Two parallel rails run across between a drone's landing legs and carry its cargo plate. All positions are from the rail's middle.

1. At each end a fitting on the leg takes the rail in a 20.2 mm bore with its floor at 252 mm. An M4 bolt crosses it vertically at 231 mm. The leg's axis is at 272 mm.
2. Two clamps with 20.2 mm bores grip it at 70 mm to either side.
3. The cargo is 20 kg, shared equally by the two rails; hard landings reach 3 g.
4. The rail also ties the legs together when they try to spread.
5. It lives outdoors near the ground, in mud and wet grass.
6. 300 a year.

A straight member with two cross holes calls for nothing more than sawn tube. The bores give 20 mm outside; 504 mm of length fills the space between the two floors.

Each clamp puts 49 N on the rail. Taking the legs as simple supports, the moment between the clamps is 49 N x 202 mm = 9.9 N m. A 1.5 mm wall has a section modulus of 375 mm3, so that is 26 MPa, and 79 MPa at 3 g. In 6061-T6 this leaves plenty, and the stretch between the clamps has no holes.

The bolt holes are 4.5 mm, 21 mm from each end, where the fittings enclose the tube. The bolts let the rail pull as a tie as well as carry. Black anodising protects it from the wet.

The model, in build123d:

```python
"""Rail, along x from one end at x = 0, so that its middle lies at x = 252; z is up."""

import math
from build123d import *

CLEAR = {2.5: 2.9, 3: 3.4, 4: 4.5, 5: 5.5, 6: 6.6, 8: 8.2}


def both(v):
    return (-v, v)


LEG_WALL = 1.5
LEG_LEAN = 21
SKID_X = 385
FOOT_D = 40
TAN = math.tan(math.radians(LEG_LEAN))


def leg_x(z):
    return SKID_X - (z - FOOT_D / 2) * TAN


RAIL_Z, RAIL_D, RAIL_END = 314, 20, 20
RAIL_L = round(2 * (leg_x(RAIL_Z) - RAIL_END))
RAIL_BOLT = 41


def across(d, length):
    """A hole along y through the current locations."""
    Cylinder(d / 2, length, rotation=(90, 0, 0), mode=Mode.SUBTRACT)


RAIL_HOLES = [RAIL_L / 2 + x for x in both(leg_x(RAIL_Z) - RAIL_BOLT)]
d = RAIL_D
wall = LEG_WALL
length = RAIL_L
holes = RAIL_HOLES
hole_d = CLEAR[4]
upright = True

with BuildPart() as part:
    with BuildSketch(Plane.YZ):
        Circle(d / 2)
        Circle(d / 2 - wall, mode=Mode.SUBTRACT)
    extrude(amount=length)
    for x in holes:
        with Locations(Pos(x, 0, 0) * Rot(90 * upright, 0, 0)):
            across(hole_d, 2 * d)

result = part.part
```
